- Connects two guide blocks on a horizontal rail to a beam that stands in front of and above them.
- Datum: top of the blocks, their middle, rail's centre line.
- Blocks: at ±45 mm; M3 threads at ±5 mm along and ±7.5 mm across, 2.5 mm usable depth.
- Cover over the rail: from 9.5 to 11 mm up, open only from 2.5 to 13 mm in front of the centre line.
- Beam: rear face 18 mm in front; four M4 threads at 18 mm pitch and 4 mm dowels at ±18 mm, 21.5 mm up. A lid starts 32.5 mm up.
- Behind: a belt arm, 20 mm wide, held by two M3 at ±5 mm, 4 mm up; its front face is 10 mm behind.
- End stops: 6 mm across, 3.5 mm up, 320 mm apart; travel 194 mm.
- Load: about 1.5 N m in the rail's upright plane; belt pull up to 90 N.
- 60 a year.

The opening between the covers shapes this part. A flat plate, 8 mm thick, lies on the blocks under the cover with 1.5 mm to spare. From it a web 7.5 mm thick rises through the 10.5 mm opening, with at least 1.5 mm on each side. Above the covers it steps forward to the beam and becomes 14 mm thick, enough to guide the dowels and seat the M4 screws from behind.

The upright is 70 mm long, so it ends 2 mm short of the counterbores for the inner block screws, which stay open from above. The plate is 126 mm long: the 320 mm between stops less 194 mm of travel. A notch 3 mm deep at the rear locates the belt arm.

Milled 6061 suits it, since the blocks' seat and the beam's face must be square and can be cut in one set-up.

CAD program (CadQuery, mm):

```python
"""Saddle."""

import math
import cadquery as cq

BOTH = (-1, 1)
PITCH = {3: 0.5}
CLEARANCE = {3: 3.4, 4: 4.5}
COUNTERBORE = {3: 6}
GUIDE_H = 10
BLOCK_GRIP = 2.5
BLOCK_HOLES = [(5 * i, 7.5 * j) for i in BOTH for j in BOTH]
SHOULDER = 1  # the milled edge that each rail lies against
DOWEL_D = 4
DOWEL_PLAY = 0.03

REACH, HOME = 190, 4  # the slide's travel to the left and to the right
LOWER_AT = cq.Vector(0, 5, 101.5)
LOWER_H = 97
BODY_H = 77
SADDLE_AT = LOWER_AT + cq.Vector((REACH - HOME) / 2, 13, BODY_H - SHOULDER + GUIDE_H)
SADDLE_L, SADDLE_T = 126, 8
SADDLE_YS, UPRIGHT_L, OVERHANG_Z = (-11.5, 13), 70, LOWER_AT.z + LOWER_H + 1 - SADDLE_AT.z
DRIVE_ARM_L = 20
DRIVE_ARM_YS = (28, 33.5)
DRIVE_ARM_SCREW_M, DRIVE_ARM_SCREW_L, DRIVE_ARM_GRIP = 3, 8, 2.3
UPPER_AT = cq.Vector(44, 0, 188)
BEAM_H = 32
BEAM_JOINT_Z, BEAM_SCREW_PITCH, UPRIGHT_T = 209, 18, 14

(front, rear), beam_y, back = SADDLE_YS, UPPER_AT.y - SADDLE_AT.y, UPPER_AT.y + UPRIGHT_T - SADDLE_AT.y
top = UPPER_AT.z + BEAM_H - 2 - SADDLE_AT.z
arm_y = DRIVE_ARM_YS[0] - SADDLE_AT.y

# Plate, with the notch for the drive arm
saddle = cq.Workplane("XY", origin=(0, front, 0)).box(SADDLE_L, rear - front, SADDLE_T, centered=(True, False, False))
notch = cq.Workplane("XY", origin=(0, arm_y, 0)).box(
    DRIVE_ARM_L + 0.1, rear - arm_y, SADDLE_T, centered=(True, False, False)
)
saddle = saddle.cut(notch)

# Upright, which overhangs to the front
upright = (
    cq.Workplane("YZ")
    .polyline([(front, SADDLE_T), (back, SADDLE_T), (back, top), (beam_y, top), (beam_y, OVERHANG_Z), (front, OVERHANG_Z)])
    .close()
    .extrude(UPRIGHT_L / 2, both=True)
)
saddle = saddle.union(upright)

# Counterbored holes for the slide block screws
saddle = (
    saddle.copyWorkplane(cq.Workplane("XY", origin=(0, 0, SADDLE_T)))
    .pushPoints([(45 * s + x, y) for s in BOTH for x, y in BLOCK_HOLES])
    .cboreHole(CLEARANCE[3], COUNTERBORE[3], SADDLE_T - BLOCK_GRIP)
)

# Clearance holes for the beam screws, and holes for the beam dowels
beam_joint = cq.Workplane("XZ", origin=(0, back, BEAM_JOINT_Z - SADDLE_AT.z))
saddle = (
    saddle.copyWorkplane(beam_joint)
    .pushPoints([(BEAM_SCREW_PITCH * (k - 1.5), 0) for k in range(4)])
    .circle(CLEARANCE[4] / 2)
    .cutBlind(UPRIGHT_T)
)
saddle = (
    saddle.copyWorkplane(beam_joint)
    .pushPoints([(s * BEAM_SCREW_PITCH, 0) for s in BOTH])
    .circle((DOWEL_D + DOWEL_PLAY) / 2)
    .cutBlind(UPRIGHT_T)
)

# Blind tapped holes for the drive arm screws
m = DRIVE_ARM_SCREW_M
depth = math.ceil(2 * (DRIVE_ARM_SCREW_L - DRIVE_ARM_GRIP + 1.5 * PITCH[m])) / 2
drill_d, drill_depth = m - PITCH[m], depth + 2 * PITCH[m]
drill = (
    cq.Workplane("XY")
    .polyline([(0, 0), (drill_d / 2, 0), (drill_d / 2, -drill_depth), (0, -drill_depth - 0.3 * drill_d)])
    .close()
    .revolve(360, (0, 0, 0), (0, 1, 0))
)
tapped_hole = cq.Workplane("XZ").circle(m / 2).extrude(depth).union(drill)
for s in BOTH:
    saddle = saddle.cut(tapped_hole.translate((5 * s, arm_y, SADDLE_T / 2)))

result = saddle
```
